- Backs the end wall of a cardboard tray while a presser pushes from outside.
- Fixed to an upright stainless jaw plate, 52 mm wide, 204 high and 4 thick. Its lower end is bent back into a lip with a 9 mm outer radius, so its outer face is flat only from 9 mm up. One bar stands near each edge.
- The plate has M4 threads through it, 20 mm either side of its centre line, 12 and 192 mm above its lower end.
- End walls are up to 180 mm high.
- Presser force is 50 N, at worst on the lower end of one bar.
- Board slides down the working face at up to 2,400 trays an hour, so nothing may stand proud or scratch.
- Dusty surroundings, wiped down wet.
- 400 a year.

The bar gives the end wall a smooth line to press against and stiffens a thin plate. A 12 x 12 mm section has 1,728 mm⁴ of its own; the whole 52 x 4 mm plate has only 277.

It is milled from 6061-T6 square bar and hard anodised against the rubbing board. At 204 mm it matches the plate and covers a 180 mm wall. Its lowest 9 mm overhang the plate's bend: 50 N at the end makes 450 N mm there, which stresses the bar by less than 5 N/mm², even across a counterbore. Its outer edges are bevelled 1 mm so that the board doesn't catch.

Two M4 cap screws sit in counterbores 8 mm across and 8 deep, which puts their heads 4 mm below the working face. The 4 mm left under each head lets an M4 x 8 screw use the plate's full thickness without coming out behind.

Those counterbores would hold cleaning water round the heads, so a 2 mm hole drains each one through the bar's sides. At the screw's height its lower edge would be 3 mm above the counterbore's lowest point, and water would stay under the head. A drain 3 mm lower would only just touch that point, so each runs 4 mm below its screw, 8 and 188 mm above the bar's lower end, with its lower edge 1 mm below the counterbore. A film can still cling in the 0.5 mm gap round the head until it dries. The drains are drilled before the counterbores, while the drill has metal all round it, and the bar must be fitted with its drains below the screws.

CAD program (OpenSCAD, mm):

```openscad
// Jaw bar. Origin: the middle of the lower edge on the jaw plate's side.

$fn = 96;

CLEAR_4 = 4.5;  // M4, ISO 273, medium
JAW_H = 204;
BAR_W = 12;
BAR_T = 12;
BAR_BEVEL = 1;
BAR_SCREW_END = 12;
BAR_BORE_D = 8;
BAR_DRAIN_D = 2;
BAR_DRAIN_Y = 6;
BAR_BORE_DEPTH = 8;
BAR_SCREW_Z = [BAR_SCREW_END, JAW_H - BAR_SCREW_END];
eps = 0.01;

// Block with all four edges of its outer face (y = BAR_T) bevelled
module bevelled_block() {
    hull() {
        translate([-BAR_W / 2, 0, 0])
            cube([BAR_W, BAR_T - BAR_BEVEL, JAW_H]);
        translate([-BAR_W / 2 + BAR_BEVEL, 0, BAR_BEVEL])
            cube([BAR_W - 2 * BAR_BEVEL, BAR_T, JAW_H - 2 * BAR_BEVEL]);
    }
}

// Counterbored screw hole, from its mouth at the origin down along -y
module screw_hole() {
    rotate([90, 0, 0]) {
        translate([0, 0, -eps])
            cylinder(d = CLEAR_4, h = BAR_T + 2 * eps);
        translate([0, 0, -eps])
            cylinder(d = BAR_BORE_D, h = BAR_BORE_DEPTH + eps);
    }
}

difference() {
    bevelled_block();

    for (z = BAR_SCREW_Z) {
        translate([0, BAR_T, z])
            screw_hole();

        // drain the counterbores at their lowest points; the end at z = 0 is fitted down
        translate([0, BAR_DRAIN_Y, z - BAR_BORE_D / 2])
            rotate([0, 90, 0])
                cylinder(d = BAR_DRAIN_D, h = BAR_W + 2 * eps, center = true);
    }
}
```
